Needed: a seal between a cast cover and the outer face of a robot's shoulder, 400 a year. Behind the cover lie a motor's end and moving cables, which coolant must not reach (IP67).

Datum: the shoulder axis, x to the rear and y down, in mm.
- The cover's outline is the taut line round three circles: radius 80 at (0, 0), radius 30 at (66, 90) and radius 30 at (−4, 90).
- The cover's rim is 4.5 wide, and the shoulder's land is 6.5 wide.
- Eight M4 screws: four on radius 75 at 165°, 215°, 270° and 325° from x toward y; the others at (83, 50), (84, 107), (−22, 107) and (−47, 66). Each passes through 11 mm bosses or larger.
- Faces close to 0.4 apart.
- The space inside the rim stays open for the cables.

The rim sets the path of the seal, so the gasket follows the cover's outline as a band 5 mm wide. That covers the whole 4.5 mm rim and stays on the 6.5 mm land, and nothing hangs into the cable space.

A 5 mm band cannot surround a 4.5 mm screw hole. On the round part the hole's centre is 5 mm from the edge, so half of the hole would lie in the opening. Each hole therefore gets an eye 10 mm in diameter that bulges inward and rests on the 11 mm boss. On the outside, 2.75 mm of rubber remains there.

The part is cut from 0.5 mm NBR sheet, which resists coolant and is squeezed by a fifth in the 0.4 mm gap. Cutting makes the irregular outline, the eyes and the holes in one flat piece, with no mould.

CAD program (build123d, mm):

```python
"""Shoulder gasket."""

import math
from build123d import *

GASKET_SHEET = 0.5
CLEARANCE = {3: 3.4, 4: 4.5, 5: 5.5, 6: 6.6, 8: 9, 10: 11}
BARREL_R = 80
SHOULDER_COVER = [(0, 0, BARREL_R), (66, 90, 30), (-4, 90, 30)]  # its y points down


def polar(r, angle):
    return r * math.cos(math.radians(angle)), r * math.sin(math.radians(angle))


SHOULDER_SPOTS = [*(polar(BARREL_R - 5, a) for a in (165, 215, 270, 325)), (83, 50), (84, 107), (-22, 107), (-47, 66)]


def outline(circles, inset=0.0):
    """The taut line round circles (x, y, radius), anticlockwise; a negative radius is a hollow."""
    round_ = [(Vector(x, y), r - inset) for x, y, r in circles]
    runs = []
    for (p, r), (q, s) in zip(round_, round_[1:] + round_[:1]):
        way = q - p
        out = Vector(polar(1, math.degrees(math.atan2(way.Y, way.X) + math.asin((r - s) / way.length)) - 90))
        runs.append((p + out * r, q + out * s))
    return Wire([e for (a, b), (c, _) in zip(runs, runs[1:] + runs[:1]) for e in (Edge.make_line(a, b), Edge.make_tangent_arc(b, b - a, c))])


circles = SHOULDER_COVER
land = 5
spots = SHOULDER_SPOTS
size = 4
posts = ()
window = None

with BuildPart() as seal:
    with BuildSketch():
        add(Face(outline(window or circles, 0 if window else land)))
        with Locations(*spots, *(p for p, _ in posts)):
            Circle(size + 1, mode=Mode.SUBTRACT)
        for post, root in posts:
            add(Face(outline([(*post, 3), (*root, 3)])), mode=Mode.SUBTRACT)
    opening = extrude(amount=GASKET_SHEET, mode=Mode.PRIVATE)
    with BuildSketch():
        add(Face(outline(circles)))
        with Locations(*spots, *(p for p, _ in posts)):
            Circle(CLEARANCE[size] / 2, mode=Mode.SUBTRACT)
    extrude(amount=GASKET_SHEET)
    add(opening, mode=Mode.SUBTRACT)

result = seal.part
```
